A tug's roof, with its navigation sensor and beacon, weighs up to 15 kg and stands on two 30 mm square steel masts. Each mast rises from the middle of one of these parts, which spans the 480 mm between the inner faces of two level side rails, 30 mm high. Its top must not stand above theirs. Floor joints shake it with up to 3 g, and the sensor above should not sway. With 200 tugs a year, 400 are needed for use in dry halls.

Half of the roof at 3 g presses with 7.5 × 29.4 = 221 N in the middle of the span. A square tube of 30 × 30 × 2 mm in S235 takes that at 221 × 480 / 4 / 1,865 = 14 MPa. I could go thinner for strength, but the mast stands on this tube and magnifies any twist, and a closed square section resists twist well. At rest it sags only about 0.03 mm.

The width equals the mast's, so the mast's weld runs along both edges, and the height equals the side rails', so all tops are flush. The ends are sawn square at 480 mm and butt against the rails' flat faces for welding. Nothing is drilled.

CAD program (build123d, mm):

```python
"""Cross rail, drawn upright: its length runs along z, with the origin at its middle."""

import math
from build123d import *

END, SIDE, CORNER = 550, 300, 120  # half length, half width, cut-off corners
BELT, SEAM = 560, 3
SKIN = 1.5
COVER_TOP = BELT - SEAM
HOOD_H = 185
HOOD_T = 3.3
HOOD_TOP = BELT + HOOD_H
PLATE = 8
DECK_Z = 182
DECK_TOP = DECK_Z + PLATE
TUBE = 30
TUBE_WALL = 2
RAIL_IN = 45  # middle of the rails behind the skin
RAIL_Y = SIDE - RAIL_IN
RAIL_TOP = COVER_TOP - SKIN
MITRE = 22.5
RAIL_CUT = RAIL_IN * math.tan(math.radians(MITRE))
FOOT_T = 8
MAST_PLATE_T = 8
MAST_TOP = HOOD_TOP - HOOD_T - MAST_PLATE_T
TUBES = {  # length on the centre line, mitre
    "side_rail": (2 * (END - CORNER - RAIL_CUT), MITRE), "end_rail": (2 * (SIDE - CORNER - RAIL_CUT), MITRE),
    "corner_rail": (CORNER * math.sqrt(2) - 2 * RAIL_CUT, MITRE), "cross_rail": (2 * RAIL_Y - TUBE, 0),
    "post": (RAIL_TOP - TUBE - DECK_TOP - FOOT_T, 0), "mast": (MAST_TOP - RAIL_TOP, 0)}
BOTH = (-1, 1)


def polar(radius, angle):
    return radius * math.cos(math.radians(angle)), radius * math.sin(math.radians(angle))


def box_section(w, h, t):
    with BuildSketch() as section:
        RectangleRounded(w, h, 1.5 * t)
        RectangleRounded(w - 2 * t, h - 2 * t, 0.5 * t, mode=Mode.SUBTRACT)
    return section.sketch


name = "cross_rail"

length, mitre = TUBES[name]
with BuildPart() as tube:
    extrude(box_section(TUBE, TUBE, TUBE_WALL), amount=length / 2 + TUBE, both=True)
    for s in BOTH:
        along, across = polar(1, mitre)
        split(bisect_by=Plane((0, 0, s * length / 2), z_dir=(across, 0, -s * along)))

result = tube.part
```
